Closes the encoder room at the back of a servo motor. Sizes are from the motor's axis.

- Wall to cover, upper half as x, y, corner radius: (44.7, 40, 3), (16, 40, 1.5), (16, 44.7, 2), (-31.2, 44.7, 4), (-31.2, 29.5, 2), (-44.7, 16.5, 3); the lower half mirrors it. This is the wall's foot: draft draws its edge in by 0.43 mm at the cover, except on the milled face at x = 44.7
- Nothing may stand out beyond that outline
- Four M3 threads, 8 deep, at (±40, 0) and (0, ±40), tightened to 0.6 N m
- Gasket 1 mm thick, to be squeezed evenly to 0.85
- Leads lie just inside, so the inner face must be flat
- Must be earthed to the motor and match its black paint
- Screw heads may not stand proud
- 2,000 a year

A flat lid with four holes needs no tool, so I cut it by laser from 5052 sheet, then drill and countersink it.

The lid lies 0.3 mm inside the given outline all round, so no tolerance pushes it out. It overhangs the wall's drafted edge by 0.13 mm, except at the milled face. The sheet is 8 mm thick. A flush M3 head needs a countersink 6.8 mm across, which is 1.7 deep, and 6.3 mm of straight hole remains under it. In 2 mm sheet only 0.3 mm would be left. The thickness also has to keep the gasket pressed between screws that stand 57 mm apart. At 0.6 N m the four screws pull with about 4 kN, or 12 N per millimetre of the 340 mm edge, and spread evenly that would lift the square corners of a 3 mm lid by about 0.7 mm, where the gasket has only 0.15 mm of squeeze to give. At 8 mm the lid is 19 times as stiff, which cuts the lift to about 0.04 mm. The screws are M3 x 16 and reach 7.15 mm into the 8 mm threads.

Paint would insulate the lid. The countersinks therefore stay bare, and the screws earth it to the motor.

The part in CadQuery (millimetres):

```python
"""Rear cover."""

import math
import cadquery as cq

MOTOR_W = 89.4
NOTCH = 29.5
BLOCK_X, BLOCK_H, LOBE_X, BEVEL_Y = 16, 80, -31.2, 16.5  # outline of the rear shield
REAR_COVER_T = 8  # stiff enough to press the gasket at the corners too; takes screws M3 x 16
REAR_COVER_SCREWS = [(40, 0), (0, 40), (-40, 0), (0, -40)]


def outline(rows):
    """A flat outline with rounded corners, as a closed wire on the XY plane."""
    arcs = []
    for k, (x, y, radius) in enumerate(rows):
        corner = cq.Vector(x, y)
        before, after = [(cq.Vector(row[0], row[1]) - corner).normalized() for row in (rows[k - 1], rows[(k + 1) % len(rows)])]
        half = before.getAngle(after) / 2
        reach = radius / math.tan(half)
        arcs.append((corner + before * reach, corner + (before + after).normalized() * (radius / math.sin(half) - radius), corner + after * reach))
    start, middle, end = arcs[0]
    wire = cq.Workplane("XY").moveTo(start.x, start.y).threePointArc(middle, end)
    for start, middle, end in arcs[1:]:
        wire = wire.lineTo(start.x, start.y).threePointArc(middle, end)
    return wire.close()


def both_halves(upper):
    return upper + [(x, -y, r) for x, y, r in upper[::-1]]


SINK = {3: (3.4, 6.8), 4: (4.5, 9.1)}  # clearance hole and countersink for ISO 10642
REAR_OUTLINE = both_halves([(MOTOR_W / 2, BLOCK_H / 2, 3), (BLOCK_X, BLOCK_H / 2, 1.5), (BLOCK_X, MOTOR_W / 2, 2), (LOBE_X, MOTOR_W / 2, 4), (LOBE_X, NOTCH, 2), (-MOTOR_W / 2, BEVEL_Y, 3)])


cover = (
    outline(REAR_OUTLINE)
    .offset2D(-0.3)
    .extrude(REAR_COVER_T)
    .faces(">Z")
    .workplane(origin=(0, 0, REAR_COVER_T))
    .pushPoints(REAR_COVER_SCREWS)
    .cskHole(SINK[3][0], SINK[3][1], 90)
)

result = cover
```
